Drips and fingers must stay out of the belt behind the beam, so it needs a cover on top. The datum is the middle of the beam's front face; x right, y back, z up.

The cover is carried by a bar with its rear face at y 77 and its top at z 62. The bar has M3 threads in that rear face at x -200, 0 and 200, z 56. Below, a separate back panel ends at z 50.5. In front, the arm's neck sweeps past between y 29 and 37, and its screw heads reach back to y 42 above z 68.7. Side plates stand at x ±275. The beam's own lip ends at y 28, with its top at z 60. The belt runs between y 39.5 and 56.5 with its top at z 27, round wheels at x -243 and 245.

Two M4 socket screws lock the belt's tension at x 243 and 263, y 66, and each may sit up to 3 mm either way along x. A 3 mm key must reach them with the cover on. We build thirty a year, and people touch this part when they wipe the robot.

One bend does the job: a top, and a flange that screws to the bar's rear face. I use 1.5 mm 5052, which bends well, laser-cut and brushed.

The front edge stops at y 40, 3 mm behind the neck. The top lies at z 65, so the neck's screw heads pass 3.7 above it, and its underside clears the bar by 1.5. The flange ends at z 51, 0.5 above the back panel. The three holes are 3.4 for M3.

The lid is 546 long and ends at x ±273, which leaves 2 to each side plate. A lid of 520 would leave 15 mm open there, in front of the bar and right beside a belt wheel, and a finger fits through that. Each locking screw gets a slot 5 wide with 6 mm of travel; the second slot stops 4.5 short of the lid's end. Cut edges are broken by 0.3 for the hands that wipe it.

At the front the lid keeps out neither fingers nor all drips. There, 12 mm stay open between the beam's lip and the lid for the neck, and a fingertip can reach the belt 38 below. Drips get in there too: the belt starts 0.5 in front of the lid's edge, so what runs off that edge lands on it. No fixed lid can shut that slot, so the robot must be switched off at the mains before it is wiped, and wiped only with a damp cloth that doesn't drip. A self-adhesive label on the lid's top says so: "Switch off at the mains before wiping. Use a damp cloth that doesn't drip."

The label helps whoever wipes the robot, but doesn't protect a finger that gets into the slot while the belt runs. That need stays unmet, and the lead engineer must choose: accept the open slot, or have a cover band designed that travels with the neck.

From the rear, a finger can still reach the belt's wheels too. The back panel is only 520 long, so 15 mm stay open at each of its ends, below the bar. The lid can't cover those gaps; the back panel must, and leave room for the cables that enter at the lower right.

CAD program (CadQuery, mm):

```python
"""Beam lid. Two slots let a key reach the screws that lock the belt's tension. A label on top, which isn't drawn, tells how to wipe the robot safely."""

import cadquery as cq

CLEAR = {2: 2.4, 3: 3.4, 4: 4.5, 5: 5.5, 6: 6.6}
SHEET, BEND_R = 1.5, 1.5
EDGE_BREAK = 0.3  # cut edges that a hand meets are broken so much; where a chamfer mill or the tumbler does it they are drawn square
BEAM_DEPTH = 77
TIE_TOP = 62
LID_L, LID_Y = 546, 40  # the lid ends 2 short of each side plate, so no finger gets in from above beside the belt's wheels
LID_EDGE, LID_SCREW_X, KEY_HOLE = 51, (-200, 0, 200), 5
LID_SCREWS = [(x, 56) for x in LID_SCREW_X]
X_MOTOR = (-243, 48, 7)
X_IDLER_X = 245
IDLER_BLOCK_SCREWS = [(-2, 18), (18, 18)]
TAKE_UP = 6

IDLER_LOCKS = [(x + X_IDLER_X, y + X_MOTOR[1]) for x, y in IDLER_BLOCK_SCREWS]

top = TIE_TOP + 2 * SHEET
back = BEAM_DEPTH + SHEET
outer_r = BEND_R + SHEET

# the bent sheet
lid = (
    cq.Workplane("YZ", origin=(-LID_L / 2, 0, 0))
    .moveTo(back, LID_EDGE)
    .lineTo(back, top - outer_r)
    .tangentArcPoint((back - outer_r, top), relative=False)
    .lineTo(LID_Y, top)
    .lineTo(LID_Y, top - SHEET)
    .lineTo(back - outer_r, top - SHEET)
    .tangentArcPoint((BEAM_DEPTH, top - outer_r), relative=False)
    .lineTo(BEAM_DEPTH, LID_EDGE)
    .close()
    .extrude(LID_L)
)

# its outline is broken on both sides, but not across the sheet's thickness
lid = (
    lid.faces("<X or >X or <Y or <Z")
    .edges()
    .filter(lambda e: e.Length() > 1.1 * SHEET)
    .chamfer(EDGE_BREAK)
)

# screw holes
lid = lid.cut(
    cq.Workplane("XZ", origin=(0, BEAM_DEPTH, 0))
    .pushPoints(LID_SCREWS)
    .circle(CLEAR[3] / 2)
    .extrude(-SHEET)
)

# key slots, broken on both sides
lid = lid.cut(
    cq.Workplane("XY", origin=(0, 0, top - SHEET))
    .pushPoints(IDLER_LOCKS)
    .slot2D(TAKE_UP + KEY_HOLE, KEY_HOLE)
    .extrude(SHEET)
)
(x0, y0), (x1, y1) = IDLER_LOCKS
reach = (TAKE_UP + KEY_HOLE) / 2 + 0.5
lid = (
    lid.edges(
        cq.selectors.BoxSelector(
            (x0 - reach, y0 - KEY_HOLE, top - SHEET - 0.1),
            (x1 + reach, y1 + KEY_HOLE, top + 0.1),
        )
    )
    .edges("not |Z")
    .chamfer(EDGE_BREAK)
)

result = lid
```
